- Guides an anodised aluminium tube, 29.99 mm over its coating, that slides 40 mm inside the barrel of an artificial shin.
- The barrel has a 30.6 mm bore and is 37 mm outside. A recess may be cut for the ring, if 2 mm of wall stays behind it fore and aft, where the load comes.
- Room along the axis: 11.5 mm. The ring must enter through the barrel's bore.
- Two work as a pair, 71.5 mm apart, against 109 N m: 1.5 kN sideways on each at every step.
- The tube must slide under load, so friction counts against the motor. PTFE grease is present.
- -10 to 50 °C, some dust.
- Yearly need: 200.

Acetal slides well on anodised aluminium and does not score it. Turning holds the bore, which decides how much the shin rattles: 30.08 mm leaves 0.09 mm on the coated tube.

The ring is 9.8 mm tall. Its pressure is 1500 / (30 × 9.8) = 5 MPa, modest for acetal. Outside it measures 32.4 mm, so it stands 0.9 mm a side into its recess and cannot slide out, while 2.3 mm of barrel wall remains fore and aft.

That diameter does not pass the 30.6 mm bore. A 2 mm slit therefore cuts the ring through. Closing the slit alone takes only 0.6 mm off the diameter, so the ring is curled with its ends past each other, and springs open in the recess. The edges are chamfered by 0.3 mm.

CAD program (CadQuery, mm):

```python
"""Guide ring."""

import cadquery as cq

TUBE_D = 30
SLIT = 2
RING_H = 10
RING_D = 32.4
RING_BORE = TUBE_D + 0.08
EDGE = 0.3

ring = (
    cq.Workplane("XY")
    .circle(RING_D / 2)
    .circle(RING_BORE / 2)
    .extrude(RING_H - 0.2)
    .edges("%CIRCLE")
    .chamfer(EDGE)
    .cut(cq.Workplane("XY").box(SLIT, RING_D, 2 * RING_H, centered=(True, False, True)))
)

result = ring
```
